The second of three jaws in a small self-centring chuck. The jaws sit 120 degrees apart and are driven together by a flat spiral. Heights are from the chuck's face; radii are from its axis, with the jaw closed.

- Guide: 10 mm wide from 0 to -1.2, 6 mm wide to -5.5, 10 mm wide to -10.5, open at the rim.
- Spiral: ridge 2.2 mm wide, top at -8, floor at -10.2, pitch 5 mm. Its ridges cross this jaw's line at 18.76 and 23.76 mm. The ridge's inner side starts at 14.4 mm radius.
- Travel 16 mm; grip force 500 N.
- Holds bars of 3 to 28 mm; put in the other way round, discs of 30 to 50 mm.
- Its guide is marked with two dots, and the user must be able to match them.
- Abrasive chips, oil. 1,500 a year.

The jaw rubs in its guide and on the spiral with chips about, so I mill it from 42CrMo4, harden it, and grind the working faces.

It is 9.9 mm wide, with side grooves that leave a 5.5 mm neck between the guide's ribs. The nose has two flanks at 120 degrees, so three jaws close together at the centre, with a small flat that grips the bar.

Five teeth, 2 mm high, stand under it every 5 mm. The first starts at 4.9 mm radius, which puts them between the ridges at 18.76 and 23.76. Each is 2.7 mm thick in a 2.8 mm groove. Both flanks are convex at about 14.4 mm radius, the spiral's tightest, so the teeth pass every turn of it and also run when the jaw is reversed.

Above the face the back steps down at 28.5, 18 and 8.5 mm radius. Reversed, these steps hold discs. The two upper steps are undercut 1 mm at the foot, so work seats squarely. Two shallow dots on the side match the guide; reversed, the jaw goes in the guide with three.

The part in build123d (millimetres):

```python
"""Jaw 2."""

import math
from build123d import *

PLAY = 0.05
CHUCK_D = 63
CHUCK_ANGLE = 6
SCROLL_Z = -8
GUIDE_W = 10
RIB_TOP = -1.2
RIB_BOTTOM = -5.5
RING_ANGLE = -109
DOT_D = 2
DOT_H = 0.3
DOT_STEP = 3
JAW_DOT = (13, 3)
SPIRAL_PITCH = 5
SPIRAL_R = 15.5
LAND_W = 2.2
JAW_NOSE, JAW_STEPS, JAW_RELIEF_W, JAW_RELIEF_H = 0.5, [(28.5, 1.5), (18, 6), (8.5, 11)], 1, 2
JAW_TOOTH_H = 2
JAW_TOOTH_PLAY = 0.1
JAW_NECK = 5.5
JAW_W, JAW_FOOT = GUIDE_W - 2 * PLAY, SCROLL_Z + 0.1
LEAN = SPIRAL_PITCH / (2 * math.pi)  # the spiral's centres of curvature lie so far beside a jaw's middle
TOOTH_R = SPIRAL_R - LAND_W / 2  # oval teeth at the spiral's smallest radius, so that the jaws also go in reversed


def jaw_teeth(number):
    """Inner and outer flank of each tooth on the jaw's middle line; each jaw's first tooth is a third of a pitch further out, so they go in 1, 2, 3."""
    land = SPIRAL_R + SPIRAL_PITCH * (CHUCK_ANGLE + 120 * (number - 1) - RING_ANGLE) / 360
    gap = (LAND_W + JAW_TOOTH_PLAY) / 2
    starts = [land + gap + k * SPIRAL_PITCH for k in range(-3, 4)]
    return [(x, x + SPIRAL_PITCH - 2 * gap) for x in starts if x < JAW_STEPS[0][0] - 2]


def jaw_dots(number):
    return [Pos(JAW_DOT[0] - k * DOT_STEP, -JAW_W / 2, JAW_DOT[1]) * Rot(X=90) for k in range(number)]


def jaw_outline(radius):
    with BuildSketch() as outline:
        flank = JAW_W / 2 / math.tan(math.radians(60))
        land = JAW_NOSE * math.tan(math.radians(60))
        Polygon((JAW_NOSE, land), (JAW_NOSE, -land), (flank, -JAW_W / 2), (radius, -JAW_W / 2), (radius, JAW_W / 2), (flank, JAW_W / 2), align=None)
        Circle(radius, mode=Mode.INTERSECT)
    return outline.sketch


number = 2

with BuildPart() as jaw:
    with BuildSketch(Plane.XY.offset(JAW_FOOT)):
        for inner, outer in jaw_teeth(number):
            with BuildSketch(mode=Mode.PRIVATE) as tooth:
                add(jaw_outline(JAW_STEPS[0][0]))
                for centre in ((outer - TOOTH_R, LEAN), (inner + TOOTH_R, -LEAN)):
                    with Locations(centre):
                        Circle(math.hypot(TOOTH_R, LEAN), mode=Mode.INTERSECT)
            add(tooth.sketch)
    extrude(amount=-JAW_TOOTH_H)
    floor = JAW_FOOT
    for radius, top in JAW_STEPS:
        relief = JAW_RELIEF_H if floor > 0 else 0
        extrude(Pos(Z=floor) * jaw_outline(radius - JAW_RELIEF_W), amount=top - floor)
        extrude(Pos(Z=floor + relief) * jaw_outline(radius), amount=top - floor - relief)
        floor = top
    with Locations(*[(0, side * (JAW_NECK + GUIDE_W) / 2, (RIB_TOP + RIB_BOTTOM) / 2) for side in (-1, 1)]):
        Box(CHUCK_D, GUIDE_W, RIB_TOP - RIB_BOTTOM + PLAY, mode=Mode.SUBTRACT)
    with Locations(*jaw_dots(number)):
        Hole(DOT_D / 2, DOT_H)

result = jaw.part
```
